A toy quadcopter of about 126 g stands on two of these, one on each side; 400,000 a year. Datum: the craft's centre on the floor, x toward this side, y along the craft, z up.

The body offers two flat pads at z 26.8. Each has a 3.2 mm bore at x 31.8, y ±33.4 and a 1.1 mm pilot hole, 4.6 mm deep, at x 27.6, y ±30.8. The camera and the battery door need the space within 18 mm of the craft's centre line.

The craft should stand on points at least 30 mm out from the centre in both x and y. A hard landing puts 12 N straight up under one leg. It lands on floors and short grass, so no end may catch. Keep the mass low.

One closed loop per side leaves no free end to catch: two legs, joined by a runner that bows out to about 51 mm from the centre line. ABS, moulded in one piece, is tough enough for knocks.

Legs and runner are a channel 6.2 mm wide and 4.2 mm deep with a 0.9 mm wall, open below and inward. That gives stiffness for little mass and lets the core draw straight down. The legs lean out 10°, and the runner meets the floor about 5.2 mm outboard of the channel's centroid at its top. Then 12 N makes 62 N mm. On about 6 mm³ of section modulus, with the direct load added, that is about 12 MPa.

The feet are solid where they meet the pads. Each has a 3 mm peg for the bore and, 5 mm further in, a hole for a 1.4 mm screw through 4 mm of foot. Peg and screw together stop the foot from turning.

CAD program (CadQuery, mm):

```python
"""Skid."""

import math
import cadquery as cq

SEAM = 41.5  # above the floor
WALL = 0.9
CLEAR_D = 1.6
HEAD_ROOM_D = 3
LEAD_IN = 0.3
SKID_HEEL, SKID_HEADING, SKID_LEAN = (35, 35.4), 32, 10
SKID_W, SKID_DEPTH, SKID_TOP, SKID_BEND = 6.2, 4.2, SEAM - 14.7, 4.5
SKID_BOWS = [(4.2, -87), (22, -57)]  # radius and turn of the runner's arcs in plan
SKID_PEG_AT, SKID_SCREW_AT, SKID_TOE = -1, 4, 9.5  # in from the top of the leg
SKID_FOOT_T, SKID_FOOT_W, SKID_TOE_T, SKID_PEG_L, SKID_WALL, SKID_SOLID_FROM = 4, 5.6, 1.8, 3, WALL, 21.5


def tan(degrees):
    return math.tan(math.radians(degrees))


def polar(radius, degrees, z=0):
    return cq.Vector(radius * math.cos(math.radians(degrees)), radius * math.sin(math.radians(degrees)), z)


def peg(x, y, d, tip, root):
    """A straight pin with a lead-in at its tip."""
    r, length = d / 2, tip - root
    return (
        cq.Workplane("XZ", origin=(x, y, root))
        .polyline([(0, 0), (r, 0), (r, length - LEAD_IN), (r - LEAD_IN * tan(40), length), (0, length)])
        .close()
        .revolve(360, (0, 0, 0), (0, 1, 0))
    )


def skid_plane():
    """The upright plane of the skid's leg at +x, +y; its x runs outward from the heel."""
    return cq.Plane(origin=(*SKID_HEEL, 0), xDir=polar(1, SKID_HEADING), normal=polar(1, SKID_HEADING - 90))


def skid_fixing(back):
    """A point on the foot, so far in from the top of the leg."""
    spot = skid_plane().toWorldCoords((-SKID_TOP * tan(SKID_LEAN) - back, 0, 0))
    return spot.x, spot.y


def skid_leg():
    """The line of the leg's rim, from above the foot down to the floor."""
    plane, high = skid_plane(), SKID_TOP + 1
    bend, lean = SKID_BEND * tan(45 - SKID_LEAN / 2), math.radians(SKID_LEAN)
    top, start, end, toe = [
        plane.toWorldCoords((x, y, 0))
        for x, y in [
            (-high * tan(SKID_LEAN), high),
            (-bend * math.sin(lean), bend * math.cos(lean)),
            (bend, 0),
            (bend + 0.1, 0),
        ]
    ]
    return [
        cq.Edge.makeLine(top, start),
        cq.Edge.makeTangentArc(start, start - top, end),
        cq.Edge.makeLine(end, toe),
    ]


def skid_path():
    """The rim's line from the foot at +y to the middle of the runner."""
    edges = skid_leg()
    spot, heading = edges[-1].endPoint(), SKID_HEADING
    for radius, turn in [*SKID_BOWS, (None, -90 - SKID_HEADING - sum(turn for _, turn in SKID_BOWS))]:
        side = math.copysign(90, turn)
        radius = radius or spot.y / math.sin(math.radians(turn))  # the last arc ends square on the middle line
        centre = spot + polar(radius, heading + side)
        middle, end = [centre + polar(radius, heading - side + turn * share) for share in (0.5, 1)]
        edges.append(cq.Edge.makeThreePointArc(spot, middle, end))
        spot, heading = end, heading + turn
    return cq.Wire.assembleEdges(edges)


def skid_band(inset, top, below=0):
    """Half of the skid's band up to a height, filled and inset from its back."""
    plane, high = skid_plane(), SKID_TOP + 1
    start = plane.toWorldCoords((-high * tan(SKID_LEAN), high, 0))
    half, crown = SKID_W / 2 - inset, SKID_DEPTH - inset
    points = [
        (-half - below * tan(6), -below),
        (half + below * tan(6), -below),
        (half - crown * tan(6), crown),
        (crown * tan(6) - half, crown),
    ]
    section = cq.Sketch().polygon([*points, points[0]]).vertices(">Y").fillet(2.2 - inset)
    above = cq.Workplane("XY", origin=(0, 0, top)).rect(200, 200).extrude(50)
    return (
        cq.Workplane(cq.Plane(origin=start, xDir=polar(1, SKID_HEADING + 90), normal=plane.origin - start))
        .placeSketch(section)
        .sweep(skid_path(), transition="transformed")
        .cut(above)
    )


def make_skid():
    eye, under = skid_fixing(SKID_SCREW_AT), SKID_TOP - SKID_FOOT_T
    heel = SKID_SCREW_AT + HEAD_ROOM_D / 2
    slope = cq.Plane(
        origin=(*skid_fixing(heel), under),
        xDir=polar(1, SKID_HEADING + 90),
        normal=polar(SKID_FOOT_T - SKID_TOE_T, SKID_HEADING, SKID_TOE - heel),
    )
    foot = (
        cq.Workplane("XY", origin=(0, 0, under))
        .moveTo(*skid_fixing((SKID_TOE - SKID_FOOT_W / 2) / 2))
        .slot2D(SKID_TOE + SKID_FOOT_W / 2, SKID_FOOT_W, SKID_HEADING)
        .extrude(SKID_FOOT_T)
        .moveTo(*eye)
        .circle(SKID_FOOT_W / 2 + 0.5)
        .extrude(SKID_FOOT_T)
        .cut(cq.Workplane(slope).rect(60, 60).extrude(-20))
    )
    screw_hole = cq.Workplane("XY", origin=(*eye, under)).circle(CLEAR_D / 2).extrude(SKID_FOOT_T)
    return (
        skid_band(0, SKID_TOP)
        .cut(skid_band(SKID_WALL, SKID_SOLID_FROM, 0.2))  # a channel, up to the solid feet
        .union(foot)
        .union(peg(*skid_fixing(SKID_PEG_AT), HEAD_ROOM_D, SKID_TOP + SKID_PEG_L, SKID_TOP))
        .cut(screw_hole)
        .mirror("XZ", (0, 0, 0), union=True)
    )


result = make_skid()
```
